- Floor of a six-legged walking robot's chassis. Origin at its centre, x forward, mm.
- Carries six hip servos with upright axes at (±118, ±70), pointing diagonally outward, and (0, ±109), pointing sideways. Each enters from outside.
- Each servo flange has M2 threads 2 outside its axis and 14 and 30 inside, 15 to either side. A cover 23.6 wide, ending 37.5 inside the axis, stands 2.75 below the flange.
- A leg's fork sweeps ±60° round each axis, 25 away.
- A second plate lies 30 above, on the same servos and on M3 pillars at (52, ±62) and (−84, ±36).
- Board posts: (50 and 108, ±27), (−46 and −10, ±46).
- Battery guide, M3: (−106.5, −28), (−92, −28), (−62, 35), (30, −28), (30, 35).
- Screws above, driven from below: (−63 and 14, ±61), heads 5.7.
- Foot load: 23 N, 157 from a hip axis.
- Dry outdoor use; 5 a year.

The foot puts 23 × 0.157 = 3.6 N m into a hip. With the second plate above, this arrives as a pull or push of 113 N in the plane of the sheet, so a flat 2 mm plate of 5052 is enough.

I laser-cut it as a 226 × 144 mm body with six arms, each 38.4 mm wide and ending 7 mm past its hip axis, inside the fork's sweep. Each arm has a slot 24.2 mm wide, open at the tip, so the servo slides in with its cover standing through the plate. Strips of 7.1 mm remain on either side. Past the 2.2 mm screw holes they carry 113/19.6 = 6 MPa.

The board posts are clinched into 4.2 mm holes, which are drilled after cutting. An M3 clinch post needs 6 mm to the edge. With the front edge at x = 112, like the rear one at −112, the two front posts at (108, ±27) would have only 4 mm: the edge would bulge and the posts hold poorly. So the front edge between the arms lies 2 mm further out, at x = 114. Pillars and battery guide get 3.4 mm holes. Four 6.5 mm holes let the deck's screws and their heads pass through the belly.

The model, in build123d:

```python
"""Lower plate."""

from collections import namedtuple
from build123d import *

Servo = namedtuple("Servo", "head tail width depth flange core row holes screw horn circle span hub bolts label")
SMALL = Servo(13.1, 37.5, 35.6, 35.5, 30, 23.6, 30, (2, -14, -30), 2, 22, 16, 41, 8, (34.5, 8.5), (21, 14))  # Dynamixel MX-28
COVER_PLAY = 0.6
CLEAR = {1.6: 1.8, 2: 2.2, 2.5: 2.7, 3: 3.4}  # clearance holes
POST_D = 4.2
PLATE_T = 2
CORNER_X, CORNER_Y, CORNER_ANGLE, MIDDLE_Y = 118, 70, 45, 109
PLATE_L, PLATE_W, ARM_L, ARM_W, ARM_TIP = 226, 144, 55, 38.4, 7
PLATE_X = 1  # middle of the body; its front edge lies 6 from the front board posts
SPACERS = [(x, side * y) for x, y in ((52, 62), (-84, 36)) for side in (1, -1)]
GUIDE_SCREWS = [(-62, 35), (30, 35), (-92, -28), (30, -28)]
HUB_X = 79
HUB_HOLES = (58, 54)
HOLDER_SCREW = (-106.5, -28)
REGULATOR_AT = (-28, 46)
REGULATOR_HOLES = 36
SCREW_WAY = 6.5
HOUSE_SCREWS = [(x, side * 61) for x in (-63, 14) for side in (1, -1)]
Leg = namedtuple("Leg", "side x y heading swing lean arch")
LEGS = {
    "left front": Leg(1, CORNER_X, CORNER_Y, CORNER_ANGLE, -24, 26, 41),
    "left middle": Leg(1, 0, MIDDLE_Y, 90, -14, 4, 34),
    "left rear": Leg(1, -CORNER_X, CORNER_Y, 180 - CORNER_ANGLE, -46, 0, 34),
    "right front": Leg(-1, CORNER_X, -CORNER_Y, -CORNER_ANGLE, -37, 0, 27),
    "right middle": Leg(-1, 0, -MIDDLE_Y, -90, 1, 7, 27),
    "right rear": Leg(-1, -CORNER_X, -CORNER_Y, CORNER_ANGLE - 180, -38, 24, 27),
}
FROM_X = (Align.MIN, Align.CENTER)


def grid(length, width):
    return [(x * length / 2, y * width / 2) for x in (1, -1) for y in (1, -1)]


def flange_holes(servo, along=None):
    return [(x, side * servo.row / 2) for x in along or servo.holes for side in (1, -1)]


HUB_POSTS = [(HUB_X + x, y) for x, y in grid(*HUB_HOLES)]
REGULATOR_POSTS = [(REGULATOR_AT[0] + x, y) for x, y in grid(REGULATOR_HOLES, 2 * REGULATOR_AT[1])]
HIPS = [Location((leg.x, leg.y, 0), (0, 0, leg.heading)) for leg in LEGS.values()]


def servo_seat():
    """The plate's arm under a swing servo, about the swing axis."""
    with BuildSketch(mode=Mode.PRIVATE) as seat:
        with Locations((ARM_TIP, 0)):
            Rectangle(ARM_L, ARM_W, align=(Align.MAX, Align.CENTER))
        fillet(seat.vertices().group_by(Axis.X)[-1], 3)
    return seat.sketch


def chassis_outline():
    seat = servo_seat()
    with BuildSketch(mode=Mode.PRIVATE) as plate:
        with Locations((PLATE_X, 0)):
            Rectangle(PLATE_L, PLATE_W)
        with Locations(*HIPS):
            add(seat)
        fillet([v for v in plate.vertices() if abs(abs(v.X - PLATE_X) - PLATE_L / 2) < 0.01 or abs(abs(v.Y) - PLATE_W / 2) < 0.01], 10)
        with Locations(*HIPS):
            with Locations((-SMALL.tail - COVER_PLAY / 2, 0)):
                RectangleRounded(60, SMALL.core + COVER_PLAY, 1, align=FROM_X, mode=Mode.SUBTRACT)  # the servo's cover stands through
            with Locations(*flange_holes(SMALL)):
                Circle(CLEAR[2] / 2, mode=Mode.SUBTRACT)
        with Locations(*SPACERS, HOLDER_SCREW):
            Circle(CLEAR[3] / 2, mode=Mode.SUBTRACT)
    return plate.sketch


with BuildPart() as plate:
    with BuildSketch():
        add(chassis_outline())
        with Locations(*HUB_POSTS, *REGULATOR_POSTS):
            Circle(POST_D / 2, mode=Mode.SUBTRACT)
        with Locations(*GUIDE_SCREWS):
            Circle(CLEAR[3] / 2, mode=Mode.SUBTRACT)
        with Locations(*HOUSE_SCREWS):
            Circle(SCREW_WAY / 2, mode=Mode.SUBTRACT)  # way through for the screws above and their heads
    extrude(amount=PLATE_T)

result = plate.part
```
